Please design the top closure of an indoor switchgear cabinet. Measure x from the cabinet's centre, y back from its front face and z up from the floor, in mm. The side plates are 3 mm mild steel with inner faces at x ±351. Their top edges run level at z 633 back to y 78, fall straight to z 492 at y 167, then run level to y 195, where the rear wall begins; finish flush with them. The rear wall's top edge, y 195 to 200, lies at z 490. The removable front cover has its bend in the corner up to y 4, and its lip lies on top at z 633 back to y 13. A conduit gland M32 with a Ø41 collar stands at x −319, y 36, and may be tugged with 100 N. Nothing else loads the roof. Dry indoor air; 600 a year.

The side plates dictate the profile, so this is one sheet with two bends of about 58°. I use 2 mm S235: it fills the step between the rear wall at z 490 and the side plates at 492, welds to its neighbours, and is stiff enough for a tug on the gland.

The sheet is 702 wide and fits between the side plates, where its edges can be welded. It starts at y 8. That leaves 4 mm to the cover's bend and puts 5 mm of roof under the cover's lip, so no gap shows. At the rear it runs to y 200 and covers the wall's full thickness.

The gland hole is Ø32.3, cut with the outline. The laser and press brake need no special tool for 600 a year. Both bends have a 2 mm inside radius and go the opposite way to each other. Zinc plating follows the welding, so that the seams are covered too.

The part in OpenSCAD (millimetres):

```openscad
// Roof. z = 0 is its top.

$fn = 96;

COVER_Z = [55, 635];
COVER_T = 2;
SHEET_T = 3;
ROOF_T = 2;
SIDE_X = 354;
INSIDE_X = SIDE_X - SHEET_T;
ROOF_Z = COVER_Z[1] - COVER_T;
SHOULDER_Z = 492;
SLOPE_Y = [78, 167];
WALL_Y = [195, 195 + 5];
FLOOR_Y = [8, WALL_Y[1]];
GLAND_AT = [-319, 36];
GLAND_HOLE = 32.3;
eps = 0.1;

drop = ROOF_Z - SHOULDER_Z;
half = ROOF_T / 2;
slope = atan2(drop, SLOPE_Y[1] - SLOPE_Y[0]);
shift = half * tan(slope / 2);

function arc(centre, radius, start, end, steps = 24) =
    [for (k = [0 : steps])
        let (angle = start + (end - start) * k / steps)
        centre + radius * [cos(angle), sin(angle)]];

// Section of the sheet, y across and z up, with the inside radius of its two bends.
module folded(thickness, radius) {
    middle = radius + thickness / 2;
    tangent = middle * tan(slope / 2);
    upper = [SLOPE_Y[0] - shift - tangent, -half - middle];
    lower = [SLOPE_Y[1] - shift + tangent, -drop - half + middle];

    polygon(concat(
        [[FLOOR_Y[0], 0]],
        arc(upper, radius + thickness, 90, 90 - slope),
        arc(lower, radius, 270 - slope, 270),
        [[WALL_Y[1], -drop], [WALL_Y[1], -drop - thickness]],
        arc(lower, radius + thickness, 270, 270 - slope),
        arc(upper, radius, 90 - slope, 90),
        [[FLOOR_Y[0], -thickness]]
    ));
}

difference() {
    rotate([90, 0, 90])
        linear_extrude(height = 2 * INSIDE_X, center = true)
            folded(ROOF_T, ROOF_T);

    translate([GLAND_AT[0], GLAND_AT[1], -ROOF_T - eps])
        cylinder(d = GLAND_HOLE, h = ROOF_T + 2 * eps);
}
```
